- Loose cover for a bench rack of chilled PCR tubes. Users look through it and lift it off with gloves on. Heights are from the ledge it rests on.
- Ledge: outer edge 140.3 × 98.3 mm at the corners, 138.3 × 96.3 mm or more at mid-side; a tab stands 50.9 mm in front of centre.
- Corner walls inside it: 136.6 × 94.6 mm at the ledge, leaning in 1°, 18.5 mm high. The middle 51 mm of each long side is open.
- Capped tubes reach 22.7 mm.
- A second rack, 2 N, stands on top and must not slide off. Its four L-shaped corner feet are 137.4 × 95.4 mm inside, 1.8 mm thick and 4.3 mm high, with arms up to 17.5 mm long.
- At most 30 mm high.
- −20 to 25 °C; soap, ethanol, dilute bleach.
- Tools without slides; 30,000 a year at low cost.

Clarified PP is clear enough to see tubes through, stands the cleaning and costs little. The cover is injection moulded in a polished tool as an inverted tray, 1.2 mm thick with 1° of draft.

Inside the rim it measures 137.6 × 95.6 mm, 0.5 mm a side round the corner walls. The ceiling is at 23.3 mm. It drops to 22.8 mm at the centre, under the dimple that takes the gate's stub, 0.1 mm above the caps.

For the second rack, the crown steps in to 136.9 × 94.9 mm and rises 4.3 mm above a shoulder. The feet go round it with 0.25 mm a side and bear on 0.65 mm of the shoulder. Small gussets lie between the feet.

Each long side has a finger recess 1.2 mm deep and 40 mm wide at its foot. It opens upward, so needs no slide; its inward bulge falls where the corner walls are open.

CAD program (CadQuery, mm):

```python
"""Lid. z = 0 is the rim that rests on the base's ledge."""

from math import atan2, hypot, radians, tan
import cadquery as cq

DRAFT = 1
LEAN = tan(radians(DRAFT))
ROOT_R = 0.3  # inside corners
LEDGE_Z = 19.5
FOOT_H = 4.3
LID_L, LID_W, LID_R, LID_TOP_Z = 140, 98, 1.6, 44
LID_WALL, LID_EDGE_R = 1.2, 0.5
LID_H = LID_TOP_Z - LEDGE_Z
STEP, SHOULDER_H = 1.2, LID_H - FOOT_H  # the step takes the feet of a second rack
RECESS_FOOT, RECESS_TOP, RECESS_Z = 40, 44.6, 5.8
NOTCH_FOOT, NOTCH_TOP, NOTCH_H = 29.5, 22.5, 3.8
GUSSET_PITCH, GUSSET_W = 25.5, 1.2
DIMPLE_D, DIMPLE_DEPTH, BULGE_D, GATE_D = 6.5, 0.5, 10, 2


def trapezoid(foot, top, z0, z1):
    """Centred, foot wide at z0 and top wide at z1."""
    return (
        cq.Workplane("XZ")
        .polyline([(-foot / 2, z0), (foot / 2, z0), (top / 2, z1), (-top / 2, z1)])
        .close()
    )


def tier(length, width, radius, height, edge_r):
    """A drafted block with rounded corners and a rounded top edge."""
    outline = cq.Sketch().rect(length, width).vertices().fillet(radius)
    return (
        cq.Workplane("XY")
        .placeSketch(outline)
        .extrude(height, taper=DRAFT)
        .faces(">Z")
        .edges()
        .fillet(edge_r)
    )


def lid_form(inset):
    """The lid as a solid, smaller by inset: skirt, finger recesses and stepped crown."""
    length, width, radius = LID_L - 2 * inset, LID_W - 2 * inset, LID_R - inset / 2
    skirt = tier(length, width, radius, SHOULDER_H - inset, ROOT_R)
    recesses = trapezoid(
        RECESS_FOOT + 2 * inset, RECESS_TOP + 2 * inset, RECESS_Z - inset, SHOULDER_H - inset
    ).extrude(LID_W, both=True)
    crown = tier(
        length - 2 * STEP, width - 2 * STEP, radius, LID_H - inset, ROOT_R if inset else LID_EDGE_R
    )
    return skirt.cut(recesses).union(crown)


def notch(reach):
    """The opening in the lid's rim behind the base's tab, running out to reach."""
    return trapezoid(NOTCH_FOOT, NOTCH_TOP, 0, NOTCH_H).extrude(reach)


def gusset():
    """A wedge that fills the step, from the shoulder's edge up to the crown's; it stands out along +y."""
    z0, z1 = SHOULDER_H - LID_EDGE_R, LID_H - LID_EDGE_R
    return (
        cq.Workplane("XY", origin=(0, -LID_EDGE_R, z0))
        .rect(
            GUSSET_W + 2 * LEAN * (LID_H - z0),
            LID_EDGE_R + STEP - LID_EDGE_R / 4,
            centered=(True, False),
        )
        .workplane(offset=z1 - z0)
        .rect(GUSSET_W + 2 * LEAN * (LID_H - z1), LID_EDGE_R, centered=(True, False))
        .loft()
    )


def dish(z, diameter):
    """A spherical cap, flat side up at z and DIMPLE_DEPTH deep."""
    half_chord = hypot(diameter / 2, DIMPLE_DEPTH) / 2
    slope = atan2(DIMPLE_DEPTH, diameter / 2)
    return (
        cq.Workplane("XZ")
        .moveTo(0, z - DIMPLE_DEPTH)
        .threePointArc(
            (half_chord, z - DIMPLE_DEPTH + half_chord * tan(slope / 2)), (diameter / 2, z)
        )
        .lineTo(0, z)
        .close()
        .revolve(360, (0, 0, 0), (0, 1, 0))
    )


crown_l, crown_w = (size - 2 * (STEP + LEAN * SHOULDER_H) for size in (LID_L, LID_W))
ceiling = LID_H - LID_WALL
lid = lid_form(0).cut(lid_form(LID_WALL)).cut(notch(LID_W))

# Gussets in the step: four on a long side, three on a short one
for turn, size, places in ((0, crown_w, (-2, -1, 1, 2)), (90, crown_l, (-1, 0, 1))):
    for angle in (turn, turn + 180):
        for k in places:
            lid = lid.union(
                gusset()
                .translate((k * GUSSET_PITCH, size / 2, 0))
                .rotate((0, 0, 0), (0, 0, 1), angle)
            )

# Dimple round the gate's stub, with a bulge under it that keeps the wall even
lid = lid.union(dish(ceiling, BULGE_D)).cut(dish(LID_H, DIMPLE_D))
stub = cq.Workplane("XY", origin=(0, 0, ceiling)).circle(GATE_D / 2).extrude(LID_WALL, taper=DRAFT)
lid = lid.union(stub)

result = lid
```
